The slider's gearmotor drives a wheel through a worm, and the worm must also hold the camera when the power is off. All positions run along the motor's axis from its front face.

The motor's shaft is 3 mm in diameter and 10 mm long, with a flat 1 mm off centre. It must take no thrust or side load. Two ball bearings, 5 x 9 x 3 mm, lie at 3.8 to 6.8 and 9.2 to 12.2 mm. The second takes thrust toward the motor; a collar behind the first takes the other direction and needs 1.8 mm of journal. The motor's pilot ends at 1.5 mm.

The acetal wheel has module 0.6, 30 teeth, 20 degrees of pressure angle and a 19.2 mm outside diameter. It is hobbed for a single-start right-hand worm of 7 mm pitch diameter. Its axis crosses at 24.6 mm, 12.6 mm away. Nothing may pass 34 mm.

Torque is 20 mNm; a shove on the camera makes 64 N of thrust. Build 4,000 a year.

One start on 7 mm gives a lead angle of 4.9 degrees, so the wheel can't drive back while friction stays above about 0.08. I turn the worm from 303 stainless, which cuts cleanly and runs well on acetal.

The thread is 8.2 mm in diameter and 10 mm long, to cover the 8.9 mm chord over which the wheel reaches into it. A neck below root diameter lets the threading tool run in.

A 5 mm journal carries both bearings, and a 6 mm shoulder at 12.2 mm presses on the second one's inner ring. At that shoulder the shove bends the hollow journal with 64 N x 3.5 mm + 23 N x 12.4 mm = 510 Nmm. On 10 mm³ that is about 50 MPa, which is low for this steel.

The D-shaped bore is 8 mm long and clears the motor's shaft by 0.08 mm all round. Only the flat drives, so the shaft doesn't become a third bearing. Beyond it a plain 3.2 mm bore runs through, which gives the broach a way out.

The part in FreeCAD (millimetres):

```python
"""Worm."""

import math

import FreeCAD as App
import Part
from FreeCAD import Vector

PITCH = 2
BELT_Y = 49.4
PULLEY_TEETH = 36
PULLEY_R = PULLEY_TEETH * PITCH / math.tau
PULLEY_Y = BELT_Y - PULLEY_R
K5 = 0.004
MODULE = 0.6
PRESSURE = 20
WORM_PITCH_D, WORM_THREAD, WORM_RELIEF, WORM_ROOT_W = 7, (19.5, 29.5), 3, 0.4  # lengths along the worm run from the motor's face
WORM_D, WORM_ROOT, WORM_LEAD = WORM_PITCH_D + 2 * MODULE, WORM_PITCH_D - 2.5 * MODULE, math.pi * MODULE
WORM_JOURNAL = 5
WORM_SHOULDER = 6
WORM_BEARING_W = 3
WORM_BEARING_ZS = (3.8, 9.2)
WORM_FLOAT = 0.08  # all round the motor's shaft, which drives by its flat and so is no third bearing
WORM_START = 2
WORM_BORE = 3.2
MOTOR_Y = 13.3
MOTOR_SHAFT = 3
MOTOR_SHAFT_L = 10
MOTOR_FLAT = 1


def outline(points):
    """A closed wire through points of (radius, height)."""
    return Part.makePolygon([Vector(x, 0, z) for x, z in [*points, points[0]]])


def turned(points):
    """Revolves an outline of (radius, height) about Z."""
    return Part.Face(outline(points)).revolve(Vector(0, 0, 0), Vector(0, 0, 1), 360)


def d_outline(d, flat, z=0):
    """A bore with one flat, toward +Y."""
    corner = math.sqrt(d * d / 4 - flat * flat)
    left, right = Vector(-corner, flat, z), Vector(corner, flat, z)
    arc = Part.Arc(left, Vector(0, -d / 2, z), right).toShape()
    return Part.Face(Part.Wire([arc, Part.makeLine(right, left)]))


def worm_shank():
    """From the motor's end: a k5 journal, and the shoulder for the second bearing."""
    journal, shoulder = (WORM_JOURNAL + K5) / 2, WORM_BEARING_ZS[1] + WORM_BEARING_W
    return [(journal - 0.3, WORM_START), (journal, WORM_START + 0.3), (journal, shoulder), (WORM_SHOULDER / 2, shoulder),
            (WORM_SHOULDER / 2, WORM_THREAD[0] - WORM_RELIEF)]


def worm_drive_bore(z=0):
    return d_outline(MOTOR_SHAFT + 2 * WORM_FLOAT, MOTOR_FLAT + WORM_FLOAT, z)


r, root, neck, (start, end) = WORM_D / 2, WORM_ROOT / 2, WORM_ROOT / 2 - 0.125, WORM_THREAD
first, mouth = PULLEY_Y - MOTOR_Y - 4 * WORM_LEAD, WORM_ROOT_W / 2 + (r + 0.1 - root) * math.tan(math.radians(PRESSURE))

path = Part.makeHelix(WORM_LEAD, WORM_LEAD, r)
profile = outline([(root, -WORM_ROOT_W / 2), (r + 0.1, -mouth), (r + 0.1, mouth), (root, WORM_ROOT_W / 2)])
groove = Part.Wire(path.Edges).makePipeShell([profile], True, True)

worm = turned([(0, WORM_START), *worm_shank(), (neck, start - WORM_RELIEF), (neck, start), (r, start), (r, end - 0.5), (r - 0.5, end), (0, end)])
for k in range(7):
    worm = worm.cut(groove.translated(Vector(0, 0, first + k * WORM_LEAD)))
worm = worm.cut(Part.makeCylinder(WORM_BORE / 2, end - MOTOR_SHAFT_L, Vector(0, 0, MOTOR_SHAFT_L)))
worm = worm.cut(worm_drive_bore(WORM_START).extrude(Vector(0, 0, MOTOR_SHAFT_L - WORM_START)))
lead_in = MOTOR_SHAFT / 2 + 0.3
worm = worm.cut(Part.makeCone(lead_in, lead_in - 1, 1, Vector(0, 0, WORM_START)))

result = worm
Part.show(result)
```
